Fingers and dust must be kept out of a vibraphone's motor housing, a steel channel that is open below and at both ends. This part closes it and comes off for service.

Datum: the channel's mid-length (positive towards the bass) and its lower edge.
- Channel: 104 mm long, 107 mm clear between its walls, 55.5 mm from lower edge to roof.
- Both walls have 3.4 mm holes at +12 and +40 mm, 10 mm up, for 2.9 mm tapping screws.
- The motor comes down to 2 mm above the lower edge and reaches from -49.4 to +33 mm.
- Its screw posts, 7 mm across, stand on one wall at -44 and -11 mm. A cable gland's nut fills -20 to 0 mm on the other.
- Load: knocks only. 400 a year.

One piece of 1.5 mm DC01 sheet can close three sides: a floor, two end walls folded up, and two short lips for the screws. It is laser-cut, bent and powder-coated.

The floor lies flush with the channel's lower edge, which leaves 0.5 mm under the motor. The end walls are 55 mm high and stop 0.5 mm short of the roof, so the cover can't jam before it seats. Floor and end walls are 106 mm wide, 0.5 mm clear of each channel wall. That keeps out fluff, but dust finer than the gaps can still drift in. At 99 mm they would leave 4 mm slots, which stop a finger but let dust in, and so miss that need. A relief slot at each end of the lips, 2 mm wide and 3 mm deep, lets them fold up out of the wider floor. These slots face down, so dust can't settle through them. The end walls' top corners are cut back 2 mm to clear the channel's bends, which leaves a small opening, 1.5 mm wide, at each corner.

Only the lips fill the full 107 mm. They run from +6 to +46 mm, past the motor's posts and the gland nut, and are 16 mm high. Their 2.2 mm holes let the tapping screws cut their own thread, so no nuts are needed inside the housing.

The model, in CadQuery:

```python
"""Drive cover."""

import cadquery as cq

SMALL_PILOT = 2.2
CASE_L = 104
CASE_W = 110
CASE_H = 57
CASE_T = 1.5
COVER_SCREW_X = (12, 40)
COVER_SCREW_Z = 10
WALL_GAP = 0.5  # from floor and end walls to each channel wall, to keep dust out
RELIEF = 2  # width of the slot at each end of a lip
CORNER_CUT = 2  # clears the bends under the channel's roof


def bent(width, height, length, thickness):
    """U of sheet along Y, open at the top, bent to an inside radius of one thickness."""
    outside = (
        cq.Workplane("XY")
        .box(width, length, height, centered=(True, True, False))
        .edges("|Y and <Z")
        .fillet(2 * thickness)
    )
    inside = (
        cq.Workplane("XY", origin=(0, 0, thickness))
        .box(width - 2 * thickness, length, height, centered=(True, True, False))
        .edges("|Y and <Z")
        .fillet(thickness)
    )
    return outside.cut(inside)


CASE_INSIDE = CASE_W / 2 - CASE_T

lips_x, lips_l = sum(COVER_SCREW_X) / 2, COVER_SCREW_X[1] - COVER_SCREW_X[0] + 12
# Cuts the floor back past the lips' bends; the lips fill all but the relief slots
reliefs = (
    cq.Workplane("XY")
    .pushPoints([(lips_x, way * CASE_INSIDE) for way in (-1, 1)])
    .box(lips_l + 2 * RELIEF, 2 * (2 * CASE_T + 0.5), 4 * CASE_T)
)
ends = (
    bent(CASE_L, CASE_H - CASE_T - 0.5, 2 * (CASE_INSIDE - WALL_GAP), CASE_T)
    .edges("|X and >Z")
    .chamfer(CORNER_CUT)
    .cut(reliefs)
)
lips = (
    bent(2 * CASE_INSIDE, COVER_SCREW_Z + 6, lips_l, CASE_T)
    .rotate((0, 0, 0), (0, 0, 1), 90)
    .translate((lips_x, 0, 0))
)

cover = (
    ends.union(lips)
    .copyWorkplane(cq.Workplane("XZ", origin=(0, -CASE_W / 2, 0)))
    .pushPoints([(x, COVER_SCREW_Z) for x in COVER_SCREW_X])
    .hole(SMALL_PILOT, CASE_W)
)

result = cover
```
